The lever of a one-handed block clamp needs an arm between its yoke and its rubber grip. With the lever's pivot as datum, the yoke is a U, 21.6 mm wide inside, that the arm leaves 8.5 mm behind and 34.5 mm above, sloping up to the rear at 12.5 degrees. The middle of the hand belongs about 240 mm behind, on a level, straight run that fills 99 mm of the grip's bore. Allow 18 mm below the arm's axis for the grip at the fingers. The frame's top is 16 mm above the pivot, and fingers need 25 mm between the two. The hand lifts with 200 N, or 300 N in overload. It is used in rain and cement dust; 4,000 a year.

Frame, fingers and grip add up to 16 + 25 + 18 = 59 mm, so the level run must lie at least that far above the pivot. The arm leaves the yoke at its 12.5 degree slope for 106 mm, then bends back by the same angle to run level at 61 mm.

It is mild steel round tube, 21.3 x 2 mm, which fits the yoke with 0.15 mm a side and sits 7.5 mm inside it for welding. Where it leaves the yoke the bending is 200 x 230 / 536 = 86 MPa, and 129 MPa in overload, against a yield of 235 MPa.

One bend of 150 mm radius, seven diameters, keeps the thin wall from flattening. The level run is 141 mm long, so the grip stays clear of the bend, and both straights are long enough for the bender's clamp. It is powder coated after welding.

CAD program (OpenSCAD, mm):

```openscad
// Handle. Origin: on its axis where it leaves the yoke, not the pivot. X points forward along the first straight,
// so the part is drawn tilted 12.5 degrees from its place in use.

$fn = 96;

// half-inch pipe
HANDLE_D = 21.3;
HANDLE_R = 150;
HANDLE_SLOPE = 12.5;
// the straights before and after the bend
HANDLE_RISE = 106;
HANDLE_LEVEL = 141;
HANDLE_WALL = 2;
HANDLE_SUNK = 7.5;
BEND_STEPS = 16;

// Stations along the axis: [x, z, slope]
function bend_point(a) =
    [-HANDLE_RISE - HANDLE_R * sin(a), -HANDLE_R * (1 - cos(a)), a];

function handle_path() =
    let (bend_end = bend_point(HANDLE_SLOPE))
    [
        [HANDLE_SUNK, 0, 0],
        for (i = [0 : BEND_STEPS]) bend_point(HANDLE_SLOPE * i / BEND_STEPS),
        [
            bend_end[0] - HANDLE_LEVEL * cos(HANDLE_SLOPE),
            bend_end[1] - HANDLE_LEVEL * sin(HANDLE_SLOPE),
            HANDLE_SLOPE
        ]
    ];

// Circle of radius r square to the path at station s
function ring(s, r) = [
    for (j = [0 : $fn - 1])
        let (t = 360 * j / $fn)
        [
            s[0] - r * sin(t) * sin(s[2]),
            r * cos(t),
            s[1] + r * sin(t) * cos(s[2])
        ]
];

// The skin runs out along the outside and back through the bore
module pipe(path, d, wall) {
    last = len(path) - 1;
    rings = [
        for (i = [0 : last]) ring(path[i], d / 2),
        for (i = [last : -1 : 0]) ring(path[i], d / 2 - wall)
    ];
    count = len(rings);

    polyhedron(
        points = [for (loop = rings) for (p = loop) p],
        faces = [
            for (k = [0 : count - 1], j = [0 : $fn - 1])
                let (
                    k2 = (k + 1) % count,
                    j2 = (j + 1) % $fn,
                    a = k * $fn + j,
                    b = k * $fn + j2,
                    c = k2 * $fn + j2,
                    e = k2 * $fn + j
                )
                each [[a, b, c], [a, c, e]]
        ],
        convexity = 4
    );
}

module handle() {
    pipe(handle_path(), HANDLE_D, HANDLE_WALL);
}

handle();
```
